The slider lifts a robot's turning tool shaft with 6 kg on it, driven by a ball screw with up to 280 N. From the shaft's axis and the slider's underside: the shaft turns in two 10 x 22 x 6 mm bearings, held down by a 37 mm ring with three M3 screws on a 29 mm circle; the screw's nut, with a 24 mm body and four M4 holes on a 32 mm circle, 30° to each side of front and back, stands 44 mm right and 18 mm back; one guide block offers its face 27 mm back, centred 28.5 mm up, with M3 threads on a 20 mm square; and the fixed plate behind begins 40 mm back. It travels 152 mm between 10 mm bumpers whose faces are 202 mm apart, the lower one 28 mm right and 34.5 mm back, the upper one 21.5 mm back on the centre line, and it carries a sensor flag 20 mm left, on two M3 screws 23 mm back and 27 and 45 mm up; make 400 a year.

Shaft, nut and guide must stay parallel, so I mill their seats in one piece of 6061-T6 rather than screw two plates together.

A shelf 15 mm thick holds shaft and nut. It takes the two bearings in a bore 12 mm deep and leaves a 3 mm lip under them. That is too deep for the ring to hold them surely: each bearing may be up to 0.12 mm narrower than 6 mm, so the pair can lie 2 x 0.12 = 0.24 mm below the shelf's top, and the shaft can lift by as much. The bore must become 11.7 mm deep; the pair then stands 0.06 to 0.3 mm proud, and the ring clamps it. An upstand of 36 x 8 mm rises behind it to the guide block. The bumpers set the total height: 202 - 152 = 50 mm.

The nut pushes 18 mm behind the shaft and 44 mm beside it. If the tool jams at 280 N, the upstand sees 280 x 18 / (23 x 8² / 6) = 21 MPa through its thickness, with the screw holes counted at their full counterbore, and about 11 MPa more across its width.

The nut's seat is 24.6 mm, so the nut has 0.6 mm of play in it. The screw centres it before its four screws are tightened, and slider and screw don't force each other. The shelf's back edge stays 1 mm off the plate and gives the lower bumper its face.

The part in OpenSCAD (millimetres):

```openscad
// Z slider.

$fn = 96;
eps = 0.01;

PITCH = [[3, 0.5], [4, 0.7], [5, 0.8], [6, 1.0], [8, 1.25]];
TAP_DRILL = [[3, 2.5], [4, 3.3], [5, 4.2], [6, 5.0], [8, 6.8]];
CLEAR = [[3, 3.4], [4, 4.5], [5, 5.5], [6, 6.6], [8, 9.0]];
COUNTERBORE = [[3, 6.5], [4, 8.0], [5, 10.0]];
DRILL_POINT = tan(20);
LEAD = 0.5;  // lead-in chamfer of the bored seats
BLOCK_HOLES = [20, 20];  // hole spacing of the 12H block, along and across
PLATE_Y = 40;
Z_BLOCK_Z = 28.5;
FLOAT = 0.6;  // play of the ball nut in its seat: the screw centres it, with the slider down, before its screws are tightened
SHELF_T = 15;
SLIDER_H = 50;
SLIDER_Y = [19, 27];
SLIDER_LEFT = -20;
SCREW_AT = [44, 18];
NUT_D = 24;
NUT_PCD = 32;
NUT_SCREWS = [for (a = [60, 120, 240, 300]) NUT_PCD / 2 * [cos(a), sin(a)]];
RETAINER_BORE = 19;
RETAINER_SCREWS = [for (a = [30, 150, 270]) 14.5 * [cos(a), sin(a)]];
Z_FLAG_SCREWS_Z = [27, 45];
BEARING_D = 22;  // 6900
BEARING_W = 6;

right = SCREW_AT[0] + 21;
inner = 16;

// Corners of the shelf: x, y, fillet radius
SHELF = [
    [SLIDER_LEFT, -20, 8],
    [20, -20, 8],
    [40, -3, 8],
    [right, -3, 8],
    [right, PLATE_Y - 1, 8],
    [inner + 4, PLATE_Y - 1, 0],
    [inner + 4, SLIDER_Y[1], 5.5],
    [SLIDER_LEFT, SLIDER_Y[1], 0]
];

function xy(p) = [p[0], p[1]];
function unit(v) = v / norm(v);

// The corner p between its neighbours a and b, as an arc of radius r
function corner(a, p, b, r, steps = 24) =
    r == 0 ? [p] :
    let (
        u = unit(a - p),
        v = unit(b - p),
        half = acos(u * v) / 2,
        centre = p + unit(u + v) * r / sin(half),
        from = p + u * r / tan(half) - centre,
        start = atan2(from[1], from[0]),
        turn = sign(u[1] * v[0] - u[0] * v[1]) * (180 - 2 * half)
    )
    [for (i = [0 : steps])
        let (a = start + turn * i / steps) centre + r * [cos(a), sin(a)]];

module rounded_polygon(points) {
    n = len(points);
    polygon([
        for (i = [0 : n - 1])
            each corner(xy(points[(i + n - 1) % n]), xy(points[i]), xy(points[(i + 1) % n]), points[i][2])
    ]);
}

// A round solid about z from its [radius, z] profile.
module turned(profile) {
    rotate_extrude() polygon(profile);
}

module plain(d, depth) {
    translate([0, 0, -depth]) cylinder(d = d, h = depth + eps);
}

// A blind thread, drilled three pitches deeper.
module tapped(m, depth) {
    r = lookup(m, TAP_DRILL) / 2;
    floor_z = -depth - 3 * lookup(m, PITCH);
    turned([[0, eps], [m / 2, eps], [m / 2, -depth], [r, -depth], [r, floor_z], [0, floor_z - r * DRILL_POINT]]);
}

module counterbored(m, depth, sunk) {
    plain(lookup(m, CLEAR), depth);
    plain(lookup(m, COUNTERBORE), sunk);
}

// A bored seat with its lead-in.
module seat(d, depth) {
    turned([[0, eps], [d / 2 + LEAD, eps], [d / 2 + LEAD, 0], [d / 2, -LEAD], [d / 2, -depth], [0, -depth]]);
}

difference() {
    union() {
        linear_extrude(SHELF_T) rounded_polygon(SHELF);
        translate([SLIDER_LEFT, SLIDER_Y[0], 0])
            cube([inner - SLIDER_LEFT, SLIDER_Y[1] - SLIDER_Y[0], SLIDER_H]);
    }

    translate([0, 0, SHELF_T]) {
        seat(BEARING_D, 2 * BEARING_W);
        plain(RETAINER_BORE, SHELF_T + eps);
        for (p = RETAINER_SCREWS) translate(p) tapped(3, 8);

        translate(SCREW_AT) {
            seat(NUT_D + FLOAT, SHELF_T + eps);
            for (p = NUT_SCREWS) translate(p) tapped(4, 10);
        }
    }

    for (sx = [-1, 1], sz = [-1, 1])
        translate([sx * BLOCK_HOLES[1] / 2, SLIDER_Y[0], Z_BLOCK_Z + sz * BLOCK_HOLES[0] / 2])
            rotate([90, 0, 0]) counterbored(3, 8 + eps, 3);

    for (z = Z_FLAG_SCREWS_Z)
        translate([SLIDER_LEFT, (SLIDER_Y[0] + SLIDER_Y[1]) / 2, z])
            rotate([0, -90, 0]) tapped(3, 5.5);
}
```
